- Back half of a toy puppy's head, about 53 wide and 60 high. It nods 20° by hand, from 6° below level to 14° above.
- Datum: the nod axis, which lies in the seam with the face; distances run back from it.
- Pivot: 5 mm trunnions reach 16 out on each side. Two sprung noses, 15 back, must hold the head at three settings 10° apart.
- A stalk, up to 12.9 wide and 9.5 from front to back at its foot, enters through the floor with its middle 2.7 behind the axis, and must stop the nod when the head is fully raised.
- Speaker: 23 across, front rim 25 back, sounding backward.
- Microphone: in an 8 mm rubber sleeve, 19.6 up.
- Board and speaker clamp: two 2 mm screws at (10.3, 10.7) and (−10.3, −10.7), into bosses that end 19.4 back.
- Face: four 2 × 12 screws at (±13.2, 18.2) and (±19, −16.2), into bosses that end 2 back.
- Ears: 8.3 mm rubber pegs cross the seam, pointing 32° up, 1.6 back. Inside the wall each has a 12.2 mm flange, which holds it when a child pulls with 90 N.
- A child pushes the head with 50 N, or pulls it forward by the nose with 90 N.
- 200,000 a year.

All the fittings can point forward from the skull's wall, so the shell is one ABS moulding drawn backward, with a 1.7 mm wall.

Two saddles, 1.3 mm thick and 11 mm high, carry the trunnions in half bores of 5.2 mm that open at the seam. The head can then be laid on its pivot. A web ties each saddle to the wall, because the 90 N pull lands on the saddles. Two ridges on each saddle's inner face hold the noses: in a V between them for the middle setting, and by their outer flanks for the other two.

The neck's slot is 15.5 mm wide at the seam and narrows to 13.6 mm. The taper lets core and cavity shut on each other at 4°, and the slot's end stops the nod. The ears' holes open into the seam too, so the pegs are simply laid in. Even if a 90 N pull on an ear came on this half alone, the flange would press on about 35 mm² of its wall with 2.6 MPa, which ABS bears easily. The pull also bends the wall round the open hole, which this sum leaves out, so pull the ears of the first moulded heads with 90 N.

Nineteen 2 mm holes let the speaker sound, and one of 1.2 mm serves the microphone. The four screws sit in recesses 4.6 mm across, which keeps 12 mm screws long enough for the face's bosses.

CAD program (build123d, mm):

```python
"""Rear head shell. Origin on the nod axis, in the head's middle; x forward, so distances back are negative, y to the puppy's left, z up."""

import math
from functools import cache
from build123d import *

DRAFT, DEEP_DRAFT, SHUT_DRAFT = 0.7, 1.1, 4  # the last on the edges of windows, where core and cavity shut on each other
LIP, LIP_PLAY, REVEAL = 1.2, 0.05, 0.2  # lap joint of the shells, and the seam that shows
PILOT_D = 1.6
CLEAR_D = 2.2
BOSS_D = 4.2
SEAT_T = 1.2
SQUEEZE = 0.3
RUN = 0.2
LEAD_IN = 0.3
HEAD_X, HEAD_Z, HEAD_TILT, NOD = 25.7, 89.8, 6, 20
HEAD_WALL, HEAD_LIP = 1.7, 0.72
SKULL_R, SKULL_HALF_W, SKULL_BACK, SKULL_FRONT, PEAR = 30, 26.5, 30.3, 26.9, 0.13
FACE_FORMS = [  # centre x and z, half sizes, blend
    (10.4, -14.8, (20.3, 18.5, 14.1), 6),  # jaw
    (28.1, -8.2, (7.4, 10.8, 8), 8),  # muzzle
    (10.1, 10.1, (15.5, 18, 16.3), 6),  # brow
]
EYE_AT, EYE_OUT, EYE_UP, EYE_R, SOCKET_R = (17.6, 16.8, 2.3), 37, 9, 10.2, 18
MOUTH_Z, MOUTH_SAG, MOUTH_HALF_W, MOUTH_DEEP, MOUTH_SOFT = -13.9, 2.2, 12, 0.7, 0.9
NOSE_Z = -8
HEAD_SCREWS = [(side * y, z) for y, z in ((13.2, 18.2), (19, -16.2)) for side in (1, -1)]
SLOT_REAR = -16
HEAD_SPLIT, RECESS_D, RECESS_FLOOR = -2, 4.6, -6.8  # where the bosses meet; the recesses end behind the ears' flanges
EAR_X = -1.6
EAR_UP = 32
EAR_PEG_D = 8
TRUNNION_D = 5
SADDLE_Y = 14.4
SADDLE_T = 1.3
SADDLE_H = 11
SPEAKER_X = -25
SPEAKER_D = 23
SPEAKER_RIM = 1.6
GRILLE_D, GRILLE_RINGS = 2, [(0, 1), (3.8, 6), (7.4, 12)]
MIC_X, MIC_Z, MIC_D, MIC_H, MIC_PORT_D, SLEEVE_D, SLEEVE_LIP = -16.2, 19.6, 6, 2.7, 1.2, 8, 1
BOARD_X = -18.2
RETAINER_T = 1.2
BOARD_SCREWS = [(10.3, 10.7), (-10.3, -10.7)]
DETENT_R = 15
RIDGE_FLANK = 35
SEAM_Z = 37
BODY_REAR, BODY_FRONT, FLANK_Y = -38.4, 34, 18.6
BODY_ROWS = [(-24, 20, 21.9, 61), (-1, 18.3, 24.1, 58.4), (22, 20.4, 22.6, 57.6)]  # x, half width, belly, back: haunch, waist, shoulder
BODY_FULL = (4.8, 2.8, 3)  # how square it is along x, y and z
CHEST_AT, CHEST = (23.5, 46), (10, 13, 9.6)
NECK_X = 20.5
STALK_X = 23
STALK_L = 7.6
STALK_W = 11
STALK_FOOT = 57
STALK_TOP = 86.8
STALK_DRAFT = 1.8
FAR = 60  # past any piece
ABOVE_BACK = 66
BEHIND_SKULL = -28
CUT = Mode.SUBTRACT


def sin(degrees):
    return math.sin(math.radians(degrees))


def cos(degrees):
    return math.cos(math.radians(degrees))


def tan(degrees):
    return math.tan(math.radians(degrees))


def rod(a, b, d):
    way = Vector(b) - Vector(a)
    return Solid.make_cylinder(d / 2, way.length, Plane(a, z_dir=way))


def post(tip, root, d, draft=DRAFT):
    """A drafted boss or core, d across at its tip."""
    way = Vector(root) - Vector(tip)
    return Solid.make_cone(d / 2, d / 2 + way.length * tan(draft), way.length, Plane(tip, z_dir=way))


def bore(mouth, end, d, draft=0):
    """A hole with a lead-in at its mouth."""
    way = Vector(end) - Vector(mouth)
    outline = [(0, 0, -0.1), (d / 2 + LEAD_IN + 0.1, 0, -0.1), (d / 2, 0, LEAD_IN), (d / 2 - way.length * tan(draft), 0, way.length), (0, 0, way.length)]
    return Plane(mouth, z_dir=way).location * Solid.revolve(Face(Wire.make_polygon(outline)), 360, Axis.Z)


def pilot(mouth, end):
    """For a tapping screw."""
    return bore(mouth, end, PILOT_D, 0.55)


def block(xs, ys, zs):
    xs, ys, zs = sorted(xs), sorted(ys), sorted(zs)
    return Solid.make_box(xs[1] - xs[0], ys[1] - ys[0], zs[1] - zs[0], Plane((xs[0], ys[0], zs[0])))


def rib(along, xs, ys, zs, draft=DRAFT):
    """A drafted block. Along that axis it runs from its tip, where the other sizes hold, to its root."""
    spans, k = [xs, ys, zs], "xyz".index(along)
    ends = []
    for level in spans[k]:
        grow = abs(level - spans[k][0]) * tan(draft)
        (a, b), (c, d) = ((min(s) - grow, max(s) + grow) for i, s in enumerate(spans) if i != k)
        ends.append(Wire.make_polygon([(*p[:k], level, *p[k:]) for p in ((a, c), (b, c), (b, d), (a, d))]))
    return Solid.make_loft(ends, ruled=True)


def loop(points):
    return Wire([Edge.make_spline(points, periodic=True, parameters=list(range(len(points) + 1)))])


def ease(t):
    t = min(max(t, 0), 1)
    return t * t * (3 - 2 * t)


def blend(a, b, reach):
    """Two forms run together with a soft fillet."""
    return min(a, b) - (max(reach - abs(a - b), 0) / reach) ** 3 * reach / 6


def egg(x, y, z, half):
    """How far a point lies outside an ellipsoid."""
    a, b, c = half
    k = math.hypot(x / a, y / b, z / c)
    return k * (k - 1) / math.hypot(x / a**2, y / b**2, z / c**2)


EYE_WAY = cos(EYE_OUT) * cos(EYE_UP), sin(EYE_OUT) * cos(EYE_UP), sin(EYE_UP)


def skull_form(x, y, z, deep=SKULL_BACK):
    return egg(x, y / (1 - PEAR * z / SKULL_R), z, (deep, SKULL_HALF_W, SKULL_R))


def face_form(x, y, z):
    """Skull, jaw, muzzle and brow, with a flat socket for each eye."""
    x, y = max(x, 0), abs(y)
    skull = full = skull_form(x, y, z, SKULL_FRONT)
    for at_x, at_z, half, reach in FACE_FORMS:
        full = blend(full, egg(x - at_x, y, z - at_z, half), reach)
    full = skull + (full - skull) * ease(x / 14)
    off = [p - e for p, e in zip((x, y, z), EYE_AT)]
    proud = sum(p * n for p, n in zip(off, EYE_WAY))
    across = math.sqrt(max(sum(p * p for p in off) - proud**2, 0))
    return full + (proud - full) * ease((SOCKET_R - across) / (SOCKET_R - EYE_R + 1.2)) * ease((x - 6) / 7)


def smile(x, y, z):
    """Depth of the mouth's groove."""
    t = abs(y) / MOUTH_HALF_W
    line = MOUTH_Z - MOUTH_SAG * math.sin(2.35 * t) ** 2
    return MOUTH_DEEP * math.exp(-(((z - line) / MOUTH_SOFT) ** 2)) * ease((1.15 - t) / 0.3) * ease((x - 18) / 5)


def body_form(x, y, z):
    """Haunch, waist, shoulder and chest, flattened at the hips, leaning in from the seam."""
    a, b = BODY_ROWS[:2] if x < BODY_ROWS[1][0] else BODY_ROWS[1:]
    wide, low, high = (p + (q - p) * ease((x - a[0]) / (b[0] - a[0])) for p, q in zip(a[1:], b[1:]))
    up = z - SEAM_Z
    lean = abs(up) * tan(1)
    parts = (abs(2 * x - BODY_REAR - BODY_FRONT) + 2 * lean) / (BODY_FRONT - BODY_REAR), abs(y) * (wide + lean) / wide**2, up / ((high if up > 0 else low) - SEAM_Z)
    trunk = (sum(p**n for p, n in zip(parts, BODY_FULL)) ** (1 / 4) - 1) * wide
    trunk = blend(trunk, egg(x - CHEST_AT[0], y, z - CHEST_AT[1], CHEST), 1.5)
    return -blend(-trunk, FLANK_Y - abs(y) - lean, 1.2)


def belly_form(x, y, z):
    return body_form(x, y, min(z, SEAM_Z))


DOMES = {  # form, middle of the rim, half sizes in the rim's plane, pole, rings, points on a ring
    "face": (face_form, (-LIP, 0, NOSE_Z), (0, 0, -30), (0, 28, 0), (36, 0, 0), 48, 80),
    "skull": (skull_form, (-REVEAL, 0, 0), (0, 0, -30), (0, 26, 0), (-30, 0, 0), 14, 24),
    "back": (body_form, (0, 0, SEAM_Z + REVEAL), (36, 0, 0), (0, 20, 0), (NECK_X, 0, 21), 24, 56),
    "belly": (belly_form, (0, 0, SEAM_Z + LIP), (-36, 0, 0), (0, 20, 0), (-21, 0, -15), 26, 56),
}


@cache
def skin_points(name):
    """Rings of points on a half shell, from its rim to its pole, each with its outward normal."""
    form, middle, u, v, pole, rings, count = DOMES[name]
    grid = []
    for i in range(rings):
        t = 1 - i / (rings - 1)
        polar = 1.6 + 88.4 * (t * (0.55 + 0.45 * t * t) if name == "face" else t)
        ring = []
        for k in range(count):
            turn = 360 * k / count
            way = [(a * cos(turn) + b * sin(turn)) * sin(polar) + c * cos(polar) for a, b, c in zip(u, v, pole)]
            near, far = 0.5, 1.8
            for _ in range(20):
                reach = (near + far) / 2
                point = [m + w * reach for m, w in zip(middle, way)]
                near, far = (reach, far) if form(*point) < 0 else (near, reach)
            slope = [form(*(p + 0.8 * (j == n) for j, p in enumerate(point))) - form(*(p - 0.8 * (j == n) for j, p in enumerate(point))) for n in range(3)]
            ring.append((Vector(point), Vector(slope).normalized()))
        grid.append(ring)
    return grid


def skin_ring(name, index, depth):
    """One ring, so deep under the skin; the first and the last are flat."""
    points = [p - n * (depth or smile(*p) * (name == "face")) for p, n in skin_points(name)[index]]
    if index in (0, len(skin_points(name)) - 1):
        square = Vector(DOMES[name][2]).cross(Vector(DOMES[name][3])).normalized()
        level = Vector(DOMES[name][1]).dot(square) if index == 0 else sum(p.dot(square) for p in points) / len(points)
        points = [p + square * (level - p.dot(square)) for p in points]
    return loop(points)


@cache
def dome(name, depth=0):
    """A half shell's outer body, or the body that lies so deep under its skin."""
    return Solid.make_loft([skin_ring(name, i, depth) for i in range(len(skin_points(name)))])


def rim_plug(name, depth, way):
    """The rim's outline at that depth, drawn out straight: one side of a lap joint."""
    return Solid.extrude(Face(skin_ring(name, 0, depth)), way)


RIDGE_HALF = DETENT_R * sin(NOD / 4)


def ear_point(reach, side=1, x=EAR_X):
    return Vector(x, side * reach * cos(EAR_UP), reach * sin(EAR_UP))


def ear_notch(side):
    """Takes an ear's peg from the front."""
    mouth = Location(ear_point(0), (side * EAR_UP, 0, 0)) * block((0, 3), (side * 22, side * 29), (-EAR_PEG_D / 2, EAR_PEG_D / 2))
    return rod(ear_point(22, side), ear_point(29, side), EAR_PEG_D) + mouth


def neck_slot(end):
    """The way that the stalk sweeps through one shell's floor, narrowing from the seam to its end, which stops the nod."""
    corners = []
    for way, angle, heights in ((1, HEAD_TILT, (STALK_FOOT, ABOVE_BACK)), (-1, HEAD_TILT - NOD, (ABOVE_BACK, STALK_FOOT))):
        for z in heights:
            x = STALK_X + way * (STALK_L / 2 + (STALK_TOP - z) * tan(STALK_DRAFT) + 0.02)
            corners.append(Vector(x - HEAD_X, -STALK_W, z - HEAD_Z).rotate(Axis.Y, -angle))
    half = STALK_W / 2 + (STALK_TOP - STALK_FOOT) * tan(STALK_DRAFT) + RUN
    lean = math.degrees(math.atan(abs(SLOT_REAR / end) * tan(SHUT_DRAFT)))  # both are equally wide at the seam
    return Solid.extrude(Face(Wire.make_polygon(corners)), (0, 2 * STALK_W, 0)) & rib("x", (end, -end / 2), (-half, half), (-FAR, 0), lean)


def detent_ridges(side):
    """Two ridges on a saddle, with a V between them for the middle setting; they rise from a ramp"""
    middle, high = DETENT_R * sin(NOD / 2 - HEAD_TILT), RIDGE_HALF * tan(RIDGE_FLANK)
    teeth = [(k * RIDGE_HALF, high * (k % 2)) for k in range(-2, 3)] + [(2 * RIDGE_HALF, -0.2), (-2 * RIDGE_HALF, -0.2)]
    ring = lambda x, sunk: Wire.make_polygon([(x, side * (SADDLE_Y + x * tan(DRAFT) - rise + sunk - 0.01), middle + off) for off, rise in teeth])
    return Solid.make_loft([ring(6 - DETENT_R, high + 0.05), ring(2 - DETENT_R, 0), ring(BEHIND_SKULL, 0)], ruled=True)


with BuildPart() as room:
    add(dome("skull", HEAD_WALL))
    add([post((RECESS_FLOOR + SEAT_T, y, z), (BEHIND_SKULL, y, z), RECESS_D + 2.2, DEEP_DRAFT) for y, z in HEAD_SCREWS], mode=CUT)
    add([post((HEAD_SPLIT, y, z), (RECESS_FLOOR, y, z), BOSS_D) for y, z in HEAD_SCREWS], mode=CUT)
    add([post((BOARD_X - RETAINER_T, y, z), (BEHIND_SKULL, y, z), BOSS_D, DEEP_DRAFT) for y, z in BOARD_SCREWS], mode=CUT)
    add(post((SPEAKER_X + 2, 0, 0), (-FAR, 0, 0), SPEAKER_D + 2.6, DEEP_DRAFT) - rod((0, 0, 0), (SPEAKER_X, 0, 0), SPEAKER_D + 0.2) - post((-FAR / 2, 0, 0), (0, 0, 0), SPEAKER_D - 2 * SPEAKER_RIM - 0.2, DEEP_DRAFT), mode=CUT)
    mouth, seat, root = ((x, 0, MIC_Z) for x in (MIC_X + MIC_H + SLEEVE_LIP - 0.1, MIC_X, BEHIND_SKULL))  # the microphone's tube
    add(post(mouth, root, SLEEVE_D + 1.9, DEEP_DRAFT) - bore(mouth, seat, SLEEVE_D - SQUEEZE / 2, DEEP_DRAFT) - post(root, mouth, MIC_D - 0.3, DEEP_DRAFT), mode=CUT)
    for side in (1, -1):  # saddles for the trunnions, each with a web to the wall
        add(rib("x", (0, BEHIND_SKULL), (side * SADDLE_Y, side * (SADDLE_Y + SADDLE_T)), (-SADDLE_H / 2, SADDLE_H / 2)), mode=CUT)
        add(rib("x", (-4, BEHIND_SKULL), (side * (SADDLE_Y + 0.6), side * SKULL_HALF_W), (-0.5, 0.5)), mode=CUT)
        add(detent_ridges(side), mode=CUT)
with BuildPart() as shell:
    add(dome("skull"))
    add(room.part, mode=CUT)
    add(rim_plug("skull", HEAD_LIP - LIP_PLAY, (REVEAL - LIP - 0.1, 0, 0)) - block((1, -2 * LIP), (-SADDLE_Y - 3, SADDLE_Y + 3), (-SADDLE_H / 2 - 2, SADDLE_H / 2 + 2)), mode=CUT)
    add([post((RECESS_FLOOR, y, z), (BEHIND_SKULL, y, z), RECESS_D, DEEP_DRAFT) for y, z in HEAD_SCREWS], mode=CUT)
    add([post((RECESS_FLOOR, y, z), (0, y, z), CLEAR_D) for y, z in HEAD_SCREWS], mode=CUT)
    add([pilot((BOARD_X - RETAINER_T, y, z), (BOARD_X - 6.1, y, z)) for y, z in BOARD_SCREWS], mode=CUT)
    add(rod((0, -SADDLE_Y - 2, 0), (0, SADDLE_Y + 2, 0), TRUNNION_D + RUN), mode=CUT)
    with BuildSketch(Plane.YZ.offset(SPEAKER_X)):
        for radius, count in GRILLE_RINGS:
            with PolarLocations(radius, count):
                Circle(GRILLE_D / 2)
        with Locations((0, MIC_Z)):
            Circle(MIC_PORT_D / 2)
    extrude(amount=7, both=True, mode=CUT)
    for side in (1, -1):
        add(ear_notch(side), mode=CUT)
    add(neck_slot(SLOT_REAR), mode=CUT)

result = shell.part
```
